The tiller arm of our cart tug is a steel channel, open below, 78 mm wide inside with 3 mm walls. A thin cover strip, 77 mm wide, closes the open side and has to come off for access to the cables. At three places along the arm we need a cross-piece for that strip to screw to. It should also keep the channel's free edges at their distance when somebody leans on the tiller.

The strip has holes for M4 screws 28 mm to each side of the arm's middle. The screws go in from below, and nobody can get a spanner behind them. A cable harness of 6 mm runs lengthwise above the cross-pieces, so don't build high. At three per tug that makes 450 a year.

A plain flat bar across the channel does both jobs. It is 78 mm long, the full inside width, so its ends meet both walls and can be welded there. That ties the free edges together.

There is no access for nuts, so the two holes at ±28 mm are tapped M4. A thickness of 4 mm gives one diameter of thread, enough for screws that only hold a light cover, and leaves the space above to the harness. The bar is 20 mm wide, which keeps 8 mm of metal on each side of a thread and gives the welds some length.

S235 matches the arm for welding. The blanks are laser-cut, tapped and tumbled. The threads are masked when the bar is powder coated together with the arm.

The part in CadQuery (millimetres):

```python
"""Arm tie."""

import cadquery as cq

ARM_HALF = 42
ARM_T = 3
ARM_IN = ARM_HALF - ARM_T
TIE_T = 4
TIE_SCREW = 28
SIDES = (1, -1)

result = (
    cq.Workplane("XY")
    .rect(20, 2 * ARM_IN)
    .pushPoints([(0, s * TIE_SCREW) for s in SIDES])
    .circle(4 / 2)
    .extrude(TIE_T)
)
```
